This fixed fork carries a robot finger's bend axis and the gears behind it; x runs to the fingertip, y along the 3 mm bend pin and z out of the palm, from the pin's middle. A gear stack 16 mm wide turns on the pin; two pinion shafts at y = ±3.7 mm have heads that end at x = -11.45 mm and 3 mm journals behind them, and their 7.2 mm spur gears (x = -14.3 to -17.1 mm) mesh with those of two motor shafts at y, z = ±(2.5, 6.3) mm, whose 2 mm noses point forward, while the motors' plate begins at x = -17.4 mm. Two M2 screws from the front at y, z = ±(-5.4, 7.6) mm and two 2 mm dowels at ±(-8, 4.1) mm hold that plate; two M2.5 screws come up through the seat at x = -14.4 mm, y = ±4 mm, and the finger's wires pass between them through the foot. On a straight finger the back lug, from z = -8.7 to -6.7 mm, ends at x = -3 mm. The seat lies at z = -14.5 mm, the next knuckle is 20.5 mm away, a finger pushed 20° behind straight must stop here, and 74 N may pull on it 22 mm from the pin; 1,500 a year.

So many bearings in a 20.5 mm pitch, 1,500 times a year, suit metal injection moulding in 420 steel. All bearing bores are then finished in one jig, so that the gear centres hold.

- **Wall:** 5.9 mm thick. Pockets of 7.8 mm, 3.3 mm deep from behind, take the spur gears. The 2.6 mm in front of them holds the bushes of pinion and motor shafts.
- **Arms:** ground to 17.1 mm between the eyes. That is the 16 mm stack, two 0.5 mm bush flanges and 0.05 mm of play on each side.
- **Foot:** two M2.5 threads. With the finger hooked square, 74 N x 36.5 mm over the 2.9 mm to the foot's front edge puts about 930 N on the pair.
- **Stop:** a small buttress on the front face, cut at 20°, meets the finger that is pushed back.

The model, in FreeCAD:

```python
"""Knuckle yoke."""

import math
import FreeCAD as App
import Part
from FreeCAD import Vector

X, Y, Z = Vector(1, 0, 0), Vector(0, 1, 0), Vector(0, 0, 1)
SIDES = (1, -1)
FAR = 60
THUMB_DROOP = 10
AXES = {
    "thumb bend": (-30, 80, 0.85, 2.3, 920),
}
SPUR_MODULE = 0.4
SPUR_TEETH = 16
PIN_GRIP = 0.01  # the hole for an m6 pin is so much under size
END_PLAY = 0.05
LEAD_IN = 0.2
PITCH = {1.2: 0.25, 1.6: 0.35, 2: 0.4, 2.5: 0.45, 3: 0.5, 6: 1}
CLEARANCE = {1.2: 1.3, 1.6: 1.8, 2: 2.2, 2.2: 2.4, 2.5: 2.7, 3: 3.4}
SUNK_HEAD = {1.2: 2.6, 1.6: 3.6, 2: 4.48, 2.5: 5.6, 3: 6.72}

PIVOT_BUSH_OUTSIDE, PIVOT_BUSH_FLANGE, PIVOT_BUSH_THICK = 4, 6.5, 0.5
TAIL_BUSH_OUTSIDE = 3
LAYSHAFT_Y, MOTOR_Y = 3.7, 2.5
MOTOR_Z = math.sqrt((SPUR_MODULE * SPUR_TEETH) ** 2 - (LAYSHAFT_Y - MOTOR_Y) ** 2)
SIDE_GEAR_OUT = 8
YOKE_IN, YOKE_OUT, FLANGE_ROOM = 8.15, 10.15, PIVOT_BUSH_FLANGE / 2 + 0.15
EYE_IN = SIDE_GEAR_OUT + END_PLAY + PIVOT_BUSH_THICK
YOKE_EYE, YOKE_FRONT, YOKE_BACK, YOKE_TOP, YOKE_FOOT, FOOT_HALF = 5.2, -11.5, -17.4, 10.8, -14.5, 7.2
GEAR_ROOM_X = -14.1
GEAR_ROOM_D = 7.8
BUTTRESS = (-0.9, 1.7, -8.2, -6.1)
PLATE_SCREW, PLATE_DOWEL, FOOT_SCREW = (-5.4, 7.6), (-8, 4.1), (-14.4, 4)
LUG_BACK = (-8.7, -6.7, 3)


def block(x0, x1, y0, y1, z0, z1):
    return Part.makeBox(x1 - x0, y1 - y0, z1 - z0, Vector(x0, y0, z0))


def bore(part, d, start, way, depth, lead=0.0):
    """A round hole, with a lead-in or countersink of that width at its mouth."""
    part = part.cut(Part.makeCylinder(d / 2, depth, start, way))
    if lead:
        part = part.cut(Part.makeCone(d / 2 + lead, d / 2, lead, start, way))
    return part


def sunk(part, at, along, thread, depth, recess):
    """The hole for a countersunk screw."""
    d = CLEARANCE[thread]
    sink = round(SUNK_HEAD[thread] + 0.03, 1)
    part = bore(part, d, at, along, depth)
    part = bore(part, sink, at, along, recess)
    return bore(part, d, at + along * recess, along, 0.1, (sink - d) / 2)


def lug(radius, length, centre, tip, thick):
    """A round end about the centre, pointing to the tip, on an arm of that length."""
    side = tip.cross(thick).normalize() * radius
    back = centre - tip * length
    profile = Part.Wire([
        Part.LineSegment(back + side, centre + side).toShape(),
        Part.Arc(centre + side, centre + tip * radius, centre - side).toShape(),
        Part.LineSegment(centre - side, back - side).toShape(),
        Part.LineSegment(back - side, back + side).toShape(),
    ])
    return Part.Face(profile).extrude(thick)


def both(y, z):
    """A place on the knuckle's end face, and its twin half a turn round."""
    return [(y, z), (-y, -z)]


YOKE_THICK = YOKE_FRONT - YOKE_BACK
PLATE_SCREW_RECESS = 2.2


def yoke_blank():
    half = [(FOOT_HALF, YOKE_FOOT), (YOKE_OUT, -8), (YOKE_OUT, 5.6), (7.8, YOKE_TOP)]
    # The back lug of a digit that is pushed right back rests on this buttress
    buttress = block(YOKE_FRONT, 0, *BUTTRESS)
    digit = block(-LUG_BACK[2], FAR, -FAR, FAR, -FAR, FAR)
    digit.rotate(Vector(0, 0, 0), Y, -THUMB_DROOP - AXES["thumb bend"][0])
    buttress = buttress.cut(digit)

    points = [Vector(YOKE_BACK, y, z) for y, z in half + [(-y, z) for y, z in half[::-1]]]
    plate = Part.Face(Part.makePolygon(points + points[:1])).extrude(X * YOKE_THICK)
    lugs = [lug(YOKE_EYE, -YOKE_FRONT, Y * (side * YOKE_IN), X, Y * (side * (YOKE_OUT - YOKE_IN))) for side in SIDES]
    part = plate.multiFuse([buttress] + lugs).removeSplitter()

    for side in SIDES:
        part = bore(part, 2 * FLANGE_ROOM, Vector(YOKE_FRONT, side * LAYSHAFT_Y, 0), -X, PIVOT_BUSH_THICK)
    part = part.cut(block(YOKE_FRONT - PIVOT_BUSH_THICK, YOKE_FRONT, -2, 2, -2, 2))
    part = part.cut(block(-FLANGE_ROOM, FAR, -EYE_IN, EYE_IN, -YOKE_EYE - 1, YOKE_EYE + 1))
    for at in both(LAYSHAFT_Y, 0) + both(MOTOR_Y, MOTOR_Z):
        part = bore(part, GEAR_ROOM_D, Vector(YOKE_BACK, *at), X, GEAR_ROOM_X - YOKE_BACK)
    for at in both(*PLATE_SCREW):
        part = sunk(part, Vector(YOKE_FRONT, *at), -X, 2, YOKE_THICK, PLATE_SCREW_RECESS)
    # The finger's wires pass through the foot
    part = part.cut(lug(1.9, 3, Vector(YOKE_BACK, 0, YOKE_FOOT + 1.8), Z, X * YOKE_THICK))
    return part.removeSplitter()


def make_knuckle_yoke():
    part = yoke_blank()
    part = bore(part, PIVOT_BUSH_OUTSIDE, Y * YOKE_OUT, -Y, 2 * YOKE_OUT)
    for at in both(LAYSHAFT_Y, 0):
        part = bore(part, PIVOT_BUSH_OUTSIDE, Vector(YOKE_FRONT - PIVOT_BUSH_THICK, *at), -X, 2.1, LEAD_IN)
    for at in both(MOTOR_Y, MOTOR_Z):
        part = bore(part, TAIL_BUSH_OUTSIDE, Vector(GEAR_ROOM_X, *at), X, YOKE_FRONT - GEAR_ROOM_X, LEAD_IN)
    for at in both(*PLATE_DOWEL):
        part = bore(part, 2 + PIN_GRIP, Vector(YOKE_BACK, *at), X, 4.6, LEAD_IN - PIN_GRIP / 2)
    for side in SIDES:
        at = Vector(FOOT_SCREW[0], side * FOOT_SCREW[1], YOKE_FOOT)
        part = bore(part, 2.5, at, Z, 3.2)
        part = bore(part, 2.5 - PITCH[2.5], at, Z, 3.2 + 2 * PITCH[2.5])
    return part.removeSplitter()


result = make_knuckle_yoke()
Part.show(result)
```
